What holds a small swivel caster together is a central pin, and that is your part. Datum: the underside of the caster's top plate, up positive.

From the top down it passes:
- the top plate, 1 mm thick, hole 4.1 mm;
- a 1.2 mm gap, kept by a ring of balls;
- the fork's crown, 1 mm thick, hole 5.2 mm;
- a retaining washer, 0.8 mm thick, hole 5.1 mm, flat out to 4.5 mm radius.

The fork needs 0.3 mm of vertical play to swivel freely for life, and nothing may work loose. There is 12 mm of room above the top plate and about 7 mm below the washer before the roller. The trailing roller tilts the fork, which pulls on the pin with up to 3 N. We build 20,000 casters a year and never take them apart.

Since the caster is never opened, a riveted pin is cheaper than a screw and cannot come loose. I cold-head it from C10C, which is soft enough to rivet over at assembly, and plate it with zinc.

The important size is the 5 mm journal's length: 1.2 + 1 + 0.3 + 0.8 = 3.3 mm. Its upper end is a shoulder that stops against the top plate. The riveter's force goes into this shoulder and not into the fork and washer, so the 0.3 mm of play remains as long as the shoulder holds. It bears on a ring only (5 - 4.1) / 2 = 0.45 mm wide, and too hard a blow would sink it into the plate or shorten the journal. So I use an orbital riveter, set to stop when the upper head is 1.2 mm high, and the play is gauged at set-up.

Above the shoulder the tail is 4 mm thick and passes through the plate's 4.1 mm hole. Riveted over, it becomes a head 6 mm across and 1.2 mm high, well inside the room above.

The lower head is 8.5 mm across and 1.4 mm high. It bears on the flat of the washer and stays inside its 4.5 mm radius.

CAD program (CadQuery, mm):

```python
"""King pin. As riveted over the top plate. z is up from the floor; the underside of the top plate, the brief's datum, lies at z = 32."""

import cadquery as cq

cut_play = 0.3
plate_z = 45
standoff_l = 12
caster_top_z = plate_z - standoff_l
caster_t = 1
ball_d = 3
race_depth = 0.9
ball_z = caster_top_z - caster_t + race_depth - ball_d / 2
fork_top_z = ball_z - ball_d / 2 + race_depth
cup_t = 0.8
cup_z = fork_top_z - caster_t - cut_play - cup_t
king_d, king_head_d, king_head_h, king_tail_d, king_set_d, king_set_h = 5, 8.5, 1.4, 4, 6, 1.2


def turned(*points):
    """The half section (radius, z) of a round piece."""
    return cq.Workplane("XZ").polyline(points).close()


def king_pin_outline():
    """Head, journal and shoulder as (radius, z), from the axis up to the foot of the tail."""
    under_z, shoulder_z = cup_z - king_head_h, caster_top_z - caster_t
    return [(0, under_z), (king_head_d / 2 - 0.4, under_z), (king_head_d / 2, under_z + 0.4), (king_head_d / 2, cup_z), (king_d / 2, cup_z),
            (king_d / 2, shoulder_z), (king_tail_d / 2, shoulder_z)]


top_z = caster_top_z + king_set_h
pin = (
    turned(*king_pin_outline(), (king_tail_d / 2, caster_top_z), (king_set_d / 2, caster_top_z), (king_set_d / 2, top_z), (0, top_z))
    .revolve(360, (0, 0, 0), (0, 1, 0))
    .faces(">Z").edges().fillet(0.8)
)

result = pin
```
